Needed: a front landing leg for a 249 g drone, which also closes the arm above it and houses a radio aerial. Datum: rotor axis, and the joint with the arm as z = 0. x runs outward along the arm, and y to the left of it, seen from above.

- Ground is at z = -40 mm. The middle of the foot belongs at (-5.0, 7.0).
- The arm's round pod is 23.5 mm across. Its channel, 7.8 mm wide outside and 6 inside, runs inward to x = -50.
- Two pod bosses end at z = -2.8, at (±4.6, -4.4), for 1.4 x 5 mm thread-forming screws from below. Three dowels round the pod's edge reach down to z = -1 and locate the leg. Their outer sides slope inward, from 10.65 mm off the rotor axis at z = 0 to 10.25 mm at z = -1.
- A third screw, 1.4 x 4, comes through the channel's -y side at x = -41, z = 7. A pad inside the channel brings that side's inner face to y = -2.2 there.
- Aerial strip: 3.4 x 0.5 x 25 mm, near upright, with a 0.8 mm lead into the channel. No metal round it.
- It takes landings outdoors, and 50,000 are wanted a year.

The aerial rules out metal, and landings call for toughness, so the leg is injection moulded in PC-ABS. One piece combines a bowl under the pod, a hollow leg and a strip that closes the channel. The walls are 0.95 to 1.1 mm, and the aerial slides in from the open top.

The leg leans about 12° to reach its foot. Its walls, screw wells and bosses lean the same way, so one draw of the mould clears them all. It narrows to 87% at the ground.

The two wells let a driver reach the pod screws from below and leave 1.1 mm of plastic under each head. Two cross ribs, 5.75 mm wide, centre the strip in the 6 mm channel.

A post at the strip's inner end rises into the channel for the side screw. That hole lies across the draw, so its 1.1 mm pilot is drilled after moulding.

The model, in FreeCAD:

```python
"""Front right leg."""

import math

import FreeCAD as App
import Part
from FreeCAD import Vector

WALL = 0.95
THIN = 0.9  # wall of the arm's channel
DRAFT = 0.8
CORNER = 0.5  # radius of inside corners, half the wall
PLAY = 0.1
SCREW_PILOT = 1.1
FRONT_MOTOR = (75, 0)
FRONT_SPLIT = 40  # height of the seam between arm and leg
ARM_W = 7.8
POD_D = 23.5
BOWL_R, BOWL_H, BOWL_DEEP = 10, 4.3, 7
FRONT_LEG = dict(top=(3.6, 1.6), tip=(0.2, 8.6))  # from the rotor axis, in the body's directions
LEG_SECTION = [(-3.9, -3.8, 0.6), (2, -3.8, 0.4), (4.1, -1, 1), (4.1, 3.8, 2), (-3.9, 3.8, 2)]
LEG_ROOT, LEG_HALF, LEG_TAPER = 2, 3.7, 0.87
LEG_SCREWS, POD_SCREW_Z, POD_SCREW_GRIP = [(4.6, -4.4), (-4.6, -4.4)], -2.8, 1.1
STRIP_KEYS = (-18, -34)
ROOT_SCREW = (16, 7)
DIMPLE = 0.7
ROOT_PAD = THIN + DIMPLE - ARM_W / 2
FRONT_HINGE = (29, 34)
ARM_ROOT = 7
FRONT_REACH = math.hypot(FRONT_MOTOR[0] - FRONT_HINGE[0], FRONT_MOTOR[1] - FRONT_HINGE[1])
FRONT_SWEEP = math.degrees(math.atan2(FRONT_MOTOR[1] - FRONT_HINGE[1], FRONT_MOTOR[0] - FRONT_HINGE[0]))


def slope(angle):
    return math.tan(math.radians(angle))


def outline(*corners):
    """A polygon through (u, v, corner radius)."""
    points = [Vector(u, v, 0) for u, v, radius in corners]
    bends = []
    for i, (u, v, radius) in enumerate(corners):
        point = points[i]
        back = (points[i - 1] - point).normalize()
        ahead = (points[(i + 1) % len(points)] - point).normalize()
        half = back.getAngle(ahead) / 2
        setback = radius / math.tan(half)
        middle = point + (back + ahead).normalize() * (radius / math.sin(half) - radius)
        bends.append((point + back * setback, middle, point + ahead * setback))
    edges = []
    for i, (start, middle, end) in enumerate(bends):
        if corners[i][2]:
            edges.append(Part.Arc(start, middle, end).toShape())
        edges.append(Part.LineSegment(end, bends[(i + 1) % len(bends)][0]).toShape())
    return Part.Wire(edges)


def oblong(u0, u1, v0, v1, radius=0):
    return outline((u0, v0, radius), (u1, v0, radius), (u1, v1, radius), (u0, v1, radius))


def leg_line():
    """The middle of a leg at its top and on the ground, and its run for each millimetre of rise."""
    turn = App.Rotation(Vector(0, 0, 1), -FRONT_SWEEP)
    top = turn.multVec(Vector(*FRONT_LEG["top"], -LEG_ROOT))
    tip = turn.multVec(Vector(*FRONT_LEG["tip"], -FRONT_SPLIT))
    return top, tip, (top - tip) * (1 / (top.z - tip.z))


def leaning(section, start, end, narrowed):
    """A prism from start to end, where it is narrowed to that share."""
    far = section.scaled(narrowed, Vector(0, 0, 0))
    return Part.makeLoft([section.translated(start), far.translated(end)], True, True)


def bowl(wall=0.0):
    """The pod's underside."""
    side = (POD_D / 2 - BOWL_R) / BOWL_H
    rim, knee = POD_D / 2 - 1.1 * wall, BOWL_H - 0.75 * wall
    low = 1.05 * wall - BOWL_DEEP
    bottom, edge = Vector(0, 0, low), Vector(rim - side * knee, 0, -knee)
    # the arc leaves the axis square to it
    half = math.atan2(edge.z - low, edge.x)
    radius = edge.x / math.sin(2 * half)
    middle = Vector(radius * math.sin(half), 0, low + radius * (1 - math.cos(half)))
    lines = Part.makePolygon([bottom, Vector(0, 0, 0), Vector(rim, 0, 0), edge])
    profile = Part.Face(Part.Wire(lines.Edges + [Part.Arc(edge, middle, bottom).toShape()]))
    solid = profile.revolve(Vector(0, 0, 0), Vector(0, 0, 1), 360)
    return solid.rotated(Vector(0, 0, 0), Vector(0, 0, 1), 25)


def leg_body(wall=0.0):
    top, tip, rise = leg_line()
    inner = 1 - 1.08 * wall / LEG_HALF
    section = outline(*LEG_SECTION).scaled(inner, Vector(0, 0, 0))
    section = section.rotated(Vector(0, 0, 0), Vector(0, 0, 1), -FRONT_SWEEP)
    return leaning(section, top, tip + rise * (wall * 1.1), (LEG_TAPER - 1 + inner) / inner)


def leg_with_cover(length):
    """A hollow leg under the pod's bowl, with the strip that closes the arm. All its walls lean with the leg."""
    rise = leg_line()[2]
    in_bowl = [Vector(*at, POD_SCREW_Z - POD_SCREW_GRIP) for at in LEG_SCREWS]
    well, boss = oblong(-1.7, 1.95, -1.65, 1.65, 1.6), oblong(-2.75, 3, -2.55, 2.5, 2.45)

    room = bowl(WALL).fuse(leg_body(WALL))
    for seat in in_bowl:
        room = room.cut(leaning(boss, seat + rise * POD_SCREW_GRIP, seat - rise * 4, 1.12))

    part = bowl().fuse(leg_body())
    # the inside corner where the leg leaves the round of the bowl
    corner = [e for e in part.Edges
              if all(-BOWL_DEEP - 0.01 < v.Z < -BOWL_H - 0.01 for v in e.Vertexes)]
    part = part.makeFillet(CORNER, corner)

    y = -ARM_W / 2
    strip = Part.Face(Part.makePolygon([
        Vector(-length, y, 0),
        Vector(-length + 0.4, y, -WALL),
        Vector(2 - POD_D / 2, y, -WALL),
        Vector(2 - POD_D / 2, y, 0),
        Vector(-length, y, 0),
    ])).extrude(Vector(0, ARM_W, 0))
    part = part.fuse(strip).removeSplitter()
    part = part.cut(room)

    for seat in in_bowl:
        part = part.cut(leaning(well, seat, seat - rise * 3, 1.04))
        part = part.cut(leaning(oblong(-1.25, 0.8, -0.8, 0.9, 0.75), seat, seat + rise * POD_SCREW_GRIP, 1))
    for x in STRIP_KEYS:  # cross ribs locate the strip in the channel
        key = oblong(-0.55, 0.55, THIN - ARM_W / 2 + 0.15, ARM_W / 2 - THIN - 0.1)
        part = part.fuse(leaning(key, Vector(x, 0, 0), Vector(x, 0, 0) + rise, 0.98))
    return part


def moulded_leg():
    x, top = ROOT_SCREW[0] - FRONT_REACH, ROOT_SCREW[1] + 1.8
    part = leg_with_cover(FRONT_REACH - ARM_ROOT - PLAY)
    post = Part.makeLoft([
        oblong(x - 3.4, x + 1.6, ROOT_PAD + 0.03, 1.4),
        oblong(x - 1.6, x + 1.6, ROOT_PAD + 0.03 + top * slope(DRAFT), 0.4).translated(Vector(0, 0, top)),
    ], True, True)  # post for the root screw
    return part.fuse(post).removeSplitter()


pilot = Part.makeCylinder(SCREW_PILOT / 2, 2 * ARM_W,
                          Vector(ROOT_SCREW[0] - FRONT_REACH, -ARM_W, ROOT_SCREW[1]), Vector(0, 1, 0))

result = moulded_leg().cut(pilot)
Part.show(result)
```
